An exercise bike's frame rests on a removable rear stabilizer. This part joins the two. Datum: the middle of the stabilizer's top.

1. The stabilizer lies across the bike. It is a flat oval, 82.6 mm fore and aft and 41.3 mm high, with edges of 20.6 mm radius. It takes M8 screws from above, 95 mm to each side of the datum.
2. The main tube, an upright flat oval of 82.6 x 41.3 mm, rises forward at 43°. Its level-cut foot starts 12 mm ahead of the datum and rests mostly on the base tube.
3. A base tube, 50.8 mm wide and 25.4 mm high, runs forward from this part's front. Its top is flush with this part's top.
4. Load: 1,500 N down. A rider on one pedal adds a sideways rocking moment of 175 N m.
5. 40,000 a year, for dry rooms.

The rocking moment sets the width. Across screws 190 mm apart, 175 N m is a pull of about 920 N on one of them, which an M8 screw holds easily. The plate is 224 mm wide, so 12.5 mm of steel remains outside each screw hole.

I stamp it in a progressive die from 3 mm mild steel S235, which welds to both tubes. The flat runs 15 mm behind the screws and 20.6 mm ahead. From there the plate bends down through 90° with an inside radius of 20.6 mm and ends in a 6 mm straight. It thus hugs the stabilizer's front edge, places the frame on it, and gives the base tube a curved face to be welded to.

The 9 mm screw holes end 16 mm short of the bend, so bending does not pull them oval. The rear corners have a 6 mm radius. The burrs are tumbled off before welding, and the coat comes after it.

The part in CadQuery (millimetres):

```python
"""Rear plate, drawn upside down: z points down, y forward. The origin is on the plate's upper face, 3.04 mm above the brief's datum."""

import cadquery as cq

SIDES = (-1, 1)

INCH = 25.4
THICK = 3.04
BIG = (3.25 * INCH, 1.625 * INCH)
ROUND = BIG[1] / 2  # half the frame's thickness, and the radius of its edges
BIG_FLAT = BIG[0] / 2 - ROUND
STAB_SCREW = 95
SADDLE_W = 224
SADDLE_HOLES = [(s * STAB_SCREW, 0) for s in SIDES]

OUTER = ROUND + THICK
LIP = 6
BEHIND = 15

result = (
    cq.Workplane("YZ")
    .moveTo(-BEHIND, 0)
    .lineTo(BIG_FLAT, 0)
    .tangentArcPoint((BIG_FLAT + OUTER, OUTER), relative=False)
    .lineTo(BIG_FLAT + OUTER, OUTER + LIP)
    .lineTo(BIG_FLAT + ROUND, OUTER + LIP)
    .lineTo(BIG_FLAT + ROUND, OUTER)
    .tangentArcPoint((BIG_FLAT, THICK), relative=False)
    .lineTo(-BEHIND, THICK)
    .close()
    .extrude(SADDLE_W / 2, both=True)
    .edges("|Z and <Y")
    .fillet(6)
    .faces("<Z")
    .workplane(origin=(0, 0, 0))
    .pushPoints(SADDLE_HOLES)
    .hole(9)
)
```
